- Heats a stainless valve block to 180 °C, evenly enough that no vapour condenses in it.
- Datum: the valve block's top face, 30 mm deep and 126 mm long; depths from its wall side, lengths from its middle. Its two valves are at 46.5 mm to either side.
- The top face has two M4 threads, 8 mm deep, at depth 23 mm and 22 mm to either side.
- Heat source: a 100 W cartridge, 9.96 mm in diameter and 100 mm long. Spent cartridges tend to stick and must be replaceable.
- To be carried as well: a thermocouple and a 210 °C cut-out, each on an M4 stud 5 mm long, and an earth wire under an M4 screw.
- Room: 46 mm up to the cabinet's cover, including the cut-out, which stands 17 mm high.
- Dry air, under lagging. 40 a year.

Stainless steel spreads heat poorly, so the cartridge doesn't go into the valve block itself. It lies in a bar of 6061, which conducts about ten times as well and passes the heat down through a broad flat face. The bar is 100 mm long, as long as the cartridge, and reaches just past the axes of both valves.

The section is 30 × 18 mm. The cartridge's 10 mm bore has its axis 8 mm from the wall side, which leaves the other half of the width for screws and sensors. There are 4 mm of metal above and below the bore. It runs right through, so a spent cartridge can be driven out from the far end. An M3 set screw from above holds the cartridge.

Two 4.5 mm holes take the screws into the valve block. Three M4 threads, 8 mm deep, stand in a row 13 mm from the cartridge's axis, for thermocouple, cut-out and earth. The sensors thus read the metal close to the heater, and the cut-out trips before the valves overheat.

All of it is plain milling and drilling.

The model, in OpenSCAD:

```openscad
// Heater block. The cartridge's bore runs through, so that a spent one can be driven out.

$fn = 96;
eps = 0.01;

PITCH = 0.7;  // M4
CLEAR = 4.5;  // M4
DRILL_POINT = 118;
HEATER_BLOCK = [30, 100, 18];
CARTRIDGE = [10, 100];
CARTRIDGE_X = 8;
CARTRIDGE_SCREW = 12;
HEATER_SCREWS = [[23, -22], [23, 22]];
HEATER_SENSORS = [[21, -40], [21, 0]];
HEATER_BOND = [21, 40];

deep = HEATER_BLOCK[0];
long = HEATER_BLOCK[1];
high = HEATER_BLOCK[2];

module oblong(wide, high, radius) {
    offset(r = radius) offset(delta = -radius)
        square([wide, high], center = true);
}

// A hole down from z = 0.
module drill(d, depth) {
    translate([0, 0, -depth])
        cylinder(d = d, h = depth + eps);
}

// Blind tapped hole down from z = 0, drilled three pitches deeper.
// It ends in the drill's point.
module tap(size, pitch, depth) {
    r = (size - pitch) / 2;
    drilled = depth + 3 * pitch;
    rotate_extrude()
        polygon([
            [0, eps],
            [0, -drilled - r / tan(DRILL_POINT / 2)],
            [r, -drilled],
            [r, -depth],
            [size / 2, -depth],
            [size / 2, eps]
        ]);
}

difference() {
    translate([deep / 2, 0, 0])
        linear_extrude(high)
            oblong(deep, long, 1);

    translate([CARTRIDGE_X, 0, high / 2])
        rotate([90, 0, 0])
            cylinder(d = CARTRIDGE[0], h = long + 2 * eps, center = true);

    translate([CARTRIDGE_X, CARTRIDGE_SCREW, high])
        drill(3, high / 2);  // tapped M3

    for (p = HEATER_SCREWS)
        translate([p[0], p[1], high])
            drill(CLEAR, high + eps);

    for (p = concat(HEATER_SENSORS, [HEATER_BOND]))
        translate([p[0], p[1], high])
            tap(4, PITCH, 8);
}
```
